- Holds the drive and the pivot that swing a robot hand's thumb.
- Datum: middle of the swing axis; x along the axis, y back into the palm, z out towards the thumb.
- Palm frame: a flat face at y = 15 with M2 threads at x = ±8.7, z = -3 and slip holes for 2 mm dowels at x = ±7.6, z = 1.3.
- On the axis: a worm wheel 12.5 mm across and 4.6 mm wide, and a 2.96 mm pivot held in the thumb carrier, whose cheeks are 9.4 mm apart and whose web passes 3.2 mm from the axis.
- Worm: 7 mm across, parallel to z at y = 8.5, in bushes with thrust faces at z = ±4.
- Gear motor: 12 mm across, face at z = -10.5, nose 8.56 × 2.9 mm with a groove 1.6 mm from the face, and a key pin 1.5 mm across and 1.6 mm long at y = 3.8.
- The carrier swings 78°, from 30° to 108° forward of z, and must meet metal 2° beyond each end. It does so with the flat ends of two arms, 3.7 mm from the axis, 7.9 to 9.3 mm to either side and at x = -8.6 to -2.2.
- Each end of the pivot loads the bracket with 540 N held, and 900 N for a second.
- Indoors; 10,000 a year.

Two small eyes must fit between the wheel and the carrier's cheeks. Each is about 2.1 mm wide and is bored 4 mm for a bronze bush, with 1.0 mm of metal round it. Counting only those thin strips, 900 / (2 × 1.0 × 2.1) = 214 MPa. Die-cast aluminium yields near 160 MPa, so the bracket is 42CrMo4, metal injection moulded with one slide and blackened.

The eyes' outer radius is 3.0 mm. Their lower rounding is centred 0.3 mm off the axis, so they reach 3.11 mm from it where the carrier's web passes them at the closed stop, at 3.2 mm. That leaves 0.09 mm. With a radius of 3.1 mm they would reach 3.19 mm, and the gap of 0.01 mm would be less than the pivot's play of 0.02 mm, so they would rub.

Eyes and worm housing are one piece, so no joint can disturb the 8.5 mm centre distance. The worm chamber, bush seats and motor seat are bored in line from the motor's side after sintering. An M2 set screw from the back locks the motor.

The base is 2 mm thick, with ears 22 mm across for the two screws. The dowels are pressed into through holes, so a punch can drive them out from either side. Two blocks on the housing are cut to the angles at which the carrier's arms arrive, and they stop it face to face.

The part in build123d (millimetres):

```python
"""Swing bracket."""

import math
from collections import namedtuple
from build123d import *

Bore = namedtuple("Bore", "at along d depth kind lead through pitch", defaults=("drill", 0, True, 0))
COARSE = {1.4: 0.3, 1.6: 0.35, 2: 0.4, 2.5: 0.45, 3: 0.5}
PX = (1, 0, 0)
NX = (-1, 0, 0)
NY = (0, -1, 0)
PZ = (0, 0, 1)
CORE_DRAFT = 0.6
DOWEL_HOLE = 1.98
DOWEL_LEAD = 2.6
LEAD_IN = 0.3
SWING_RANGE = 78
OVERRUN = 2  # the stops lie this far beyond the ranges
SWING_POSE = 30
MODULE = 0.5
TEETH = 22
HUB_BUSH_D = 4
HUB_BUSH_HEAD_D = 4.6
WORM_PITCH_D = 6
BUSH_FACE = 4
ROLLING_R = MODULE * TEETH / 2
WORM_Y = ROLLING_R + WORM_PITCH_D / 2
TOP_SEAT = 3.5
TOP_FLANGE_T = 0.5
CHAMBER_D = 7.2
THRUST_SEAT = 8
THRUST_THREAD = 8.5
THRUST_PITCH = 0.5
THRUST_SHOULDER = -4.5
THRUST_THREAD_TOP = -5.4
MOTOR_FACE = -10.5
NOSE_D = 8.6
NOSE_L = 2.9
NOSE_GROOVE_AT = 1.6
SET_SCREW_L = 2
NOSE_KEY_D, NOSE_KEY_R, NOSE_KEY_L = 1.5, 4.7, 1.6  # clocks the gear motor and takes its torque
CHEEK_OUT = 6.2
TONGUE = 4.55
WHEEL_SLOT = 2.4
HOUSING_FRONT = 5.8
HOUSING_BACK = 14.5
HOUSING_TOP = 6.8
POCKET_FLOOR = -6.8
ARM_END = 3.7
SWING_HALF, SWING_FLANGE, SWING_EAR, SWING_HORN, SWING_BARREL = 5.8, -8.2, 8.2, -10, 2.2
SWING_BASE, SWING_BASE_T, SWING_SCREW_X, SWING_SCREW_Z = 15, 2, 8.7, -3
SWING_DOWELS = [(7.6, 1.3), (-7.6, 1.3)]  # through the bracket's base and the frame, so that a punch drives them out from either side
SWING_EYE_R = 3  # clears the carrier's web at the closed stop


def point(axis, u, v, w):
    """u, v across the axis in the order x, y, z; w along it."""
    return Vector({"x": (w, u, v), "y": (u, w, v), "z": (u, v, w)}[axis])


def outline(corners, axis, w, inset=0.0):
    """A closed outline through corners (u, v, radius), square to the axis at w, moved inward by inset."""
    spots = [Vector(c[0], c[1]) for c in corners]
    turn = math.copysign(1, sum(a.cross(b).Z for a, b in zip(spots, spots[1:] + spots[:1])))
    bends = []
    for k, corner in enumerate(corners):
        a, b = (spots[k] - spots[k - 1]).normalized(), (spots[(k + 1) % len(spots)] - spots[k]).normalized()
        tip = spots[k] + Vector(-a.Y - b.Y, a.X + b.X) * (turn * inset / (1 + a.dot(b)))
        bend = [tip]
        if len(corner) > 2 and corner[2]:
            radius, half = max(corner[2] - inset * math.copysign(1, a.cross(b).Z * turn), 0.1), math.acos(a.dot(b)) / 2
            bend = [tip - a * radius * math.tan(half), tip + (b - a).normalized() * radius * (1 / math.cos(half) - 1), tip + b * radius * math.tan(half)]
        bends.append([point(axis, p.X, p.Y, w) for p in bend])
    edges = []
    for bend, following in zip(bends, bends[1:] + bends[:1]):
        if len(bend) == 3:
            edges.append(Edge.make_three_point_arc(*bend))
        if (following[0] - bend[-1]).length > 1e-6:
            edges.append(Edge.make_line(bend[-1], following[0]))
    return Wire(edges)


def oblong(u0, u1, v0, v1, r=0, r_far=None):
    """Corners of a rectangle; r_far is the radius of those at v1."""
    r_far = r if r_far is None else r_far
    return [(u0, v0, r), (u1, v0, r), (u1, v1, r_far), (u0, v1, r_far)]


def prism(corners, axis, start, end, draft=0.0, parting=None, inset=0.0):
    """The outline extruded from start to end. With draft it narrows from start, or both ways from the parting."""
    if not draft:
        return Solid.extrude(Face(outline(corners, axis, start, inset)), point(axis, 0, 0, end - start))
    widest, levels = (start, (start, end)) if parting is None else (parting, (start, parting, end))
    return Solid.make_loft([outline(corners, axis, w, inset + abs(w - widest) * math.tan(math.radians(draft))) for w in levels], ruled=True)


def eased(solid, axis, size, rounded=False):
    """The prism with the rims of its two ends chamfered, or rounded."""
    ends = solid.faces().filter_by(axis).sort_by(axis)
    rims = [*ends[0].edges(), *ends[-1].edges()]
    return solid.fillet(size, rims) if rounded else solid.chamfer(size, None, rims)


def turned(profile):
    """The profile (radius, z) revolved about z."""
    return Solid.revolve(Face(outline(profile, "y", 0)), 360, Axis.Z)


def tap_drill(bore):
    return round(bore.d - (bore.pitch or COARSE[bore.d]), 2)


def drilled_depth(bore):
    """A blind thread's core hole runs three pitches further."""
    return bore.depth + 3 * COARSE[bore.d] * (not bore.through) if bore.kind == "tap" and not bore.pitch else bore.depth


def bored(bores):
    """What drills, reamers and taps take away."""
    cuts = []
    for bore in bores:
        r, lead = bore.d / 2, max(bore.lead, bore.d) / 2
        profile = [(0, -0.3), (lead, -0.3), *([(lead, 0), (r, lead - r)] if lead > r else []), (r, bore.depth)]
        if bore.through or bore.kind == "flat" or bore.pitch:
            profile.append((0, bore.depth))
        elif bore.kind == "tap":
            profile += [(tap_drill(bore) / 2, bore.depth), (tap_drill(bore) / 2, drilled_depth(bore)), (0, drilled_depth(bore) + 0.18 * tap_drill(bore))]
        else:
            profile.append((0, bore.depth + 0.18 * bore.d))
        cuts.append(Plane(bore.at, z_dir=bore.along) * turned(profile))
    return cuts


WORM_BORES = [Bore((0, WORM_Y - NOSE_KEY_R, MOTOR_FACE), PZ, NOSE_KEY_D + 0.05, NOSE_KEY_L + 0.4, through=False),
              Bore((0, WORM_Y, MOTOR_FACE), PZ, NOSE_D, NOSE_L + 0.1, "flat", NOSE_D + 0.6, False),
              Bore((0, WORM_Y, MOTOR_FACE), PZ, THRUST_SEAT, THRUST_SHOULDER - MOTOR_FACE, "flat", through=False),
              Bore((0, WORM_Y, MOTOR_FACE), PZ, CHAMBER_D, BUSH_FACE + TOP_FLANGE_T - MOTOR_FACE, "flat", through=False),
              Bore((0, WORM_Y, MOTOR_FACE), PZ, THRUST_THREAD, THRUST_THREAD_TOP + 0.1 - MOTOR_FACE, "tap", through=False, pitch=THRUST_PITCH),
              Bore((0, WORM_Y, BUSH_FACE + TOP_FLANGE_T), PZ, TOP_SEAT, 2.6, "ream", TOP_SEAT + 0.5)]
SET_SCREW_BORE = Bore((0, HOUSING_BACK, MOTOR_FACE + NOSE_GROOVE_AT), NY, 2, SET_SCREW_L, "tap")
TONGUE_BORES = [Bore((TONGUE, 0, 0), NX, HUB_BUSH_D, 2 * TONGUE, "ream", HUB_BUSH_HEAD_D)]
SWING_BORES = [*WORM_BORES, SET_SCREW_BORE._replace(at=(0, SWING_BASE, SET_SCREW_BORE.at[2]), depth=SET_SCREW_L + SWING_BASE - HOUSING_BACK),
               Bore((-TONGUE, 0, 0), PX, HUB_BUSH_D - 0.2, TONGUE, lead=HUB_BUSH_HEAD_D), *TONGUE_BORES,
               *(Bore((x, SWING_BASE, SWING_SCREW_Z), NY, 2.2, SWING_BASE_T) for x in (-SWING_SCREW_X, SWING_SCREW_X)),
               *(Bore((x, SWING_BASE, z), NY, DOWEL_HOLE, SWING_BASE_T, "ream", DOWEL_LEAD) for x, z in SWING_DOWELS)]


def swing_slot():
    return prism(oblong(-WHEEL_SLOT, WHEEL_SLOT, POCKET_FLOOR + 0.2, 9), "y", HOUSING_FRONT, -5, -CORE_DRAFT)


def swing_stop(block, swing):
    """The block, cut back to where the ends of the carrier's arms stand at that swing."""
    return block - Rot(SWING_POSE + swing, 0, 0) * prism(oblong(-15, 15, -15, 15), "z", ARM_END, 20)


def swing_casting():
    ears, base, eye = SWING_SCREW_X + 2.4, SWING_BASE - SWING_BASE_T, SWING_EYE_R
    side = [(SWING_EAR, MOTOR_FACE), (SWING_EAR, SWING_FLANGE), (ears, SWING_SCREW_Z - 2, 2), (ears, SWING_SCREW_Z + 2, 2), (CHEEK_OUT, HOUSING_TOP + 1.1, 0.3), (-CHEEK_OUT, HOUSING_TOP + 1.1, 0.3),
            (-ears, SWING_SCREW_Z + 2, 2), (-ears, SWING_SCREW_Z - 2, 2), (SWING_HORN, SWING_FLANGE), (SWING_HORN, MOTOR_FACE)]
    lugs = [(6.5, eye + 0.1), (-eye, eye, eye - 0.02), (-eye, -1.7, eye - 0.02), (3.6, -7.3), (6.5, -7.3)]
    with BuildPart() as bracket:
        add(prism(side, "y", SWING_BASE, base))
        add(prism(oblong(-SWING_HALF, SWING_HALF, MOTOR_FACE, HOUSING_TOP, 0, 1.5), "y", base, HOUSING_FRONT, CORE_DRAFT))
        add(prism([(5, HOUSING_TOP - 1.8), (7.3, HOUSING_TOP + 0.5), (5, HOUSING_TOP + 0.5)], "x", 1.2, 7), mode=Mode.SUBTRACT)  # clears the head of a stud that stands out from the carrier
        add(prism([(-5.6, base), (-5.4, SWING_BARREL, 5.3), (5.4, SWING_BARREL, 5.3), (5.6, base)], "z", MOTOR_FACE, POCKET_FLOOR + 0.4))
        add(prism(oblong(3.4, SWING_EAR, MOTOR_FACE, SWING_FLANGE, 0, 0.5), "y", base, SWING_BARREL + 0.6, CORE_DRAFT))
        add(swing_stop(prism(oblong(SWING_HORN, -2.8, MOTOR_FACE, SWING_FLANGE, 0, 0.8), "y", base, -2, CORE_DRAFT), SWING_RANGE + OVERRUN))
        add(swing_stop(prism(oblong(-SWING_HALF, -2.5, 4.8, HOUSING_TOP + 1.1, 0, 0.4), "y", base, HOUSING_FRONT - 0.5, CORE_DRAFT), -OVERRUN))
        add(eased(prism(lugs, "x", -TONGUE - 0.1, TONGUE + 0.1), Axis.X, LEAD_IN + 0.1) & prism(oblong(-TONGUE - 0.05, TONGUE + 0.05, -10, 10), "y", 6.5, -4, CORE_DRAFT))
        add(swing_slot(), mode=Mode.SUBTRACT)
    return bracket.part


with BuildPart() as bracket:
    add(swing_casting())
    add(bored(SWING_BORES), mode=Mode.SUBTRACT)

result = bracket.part
```
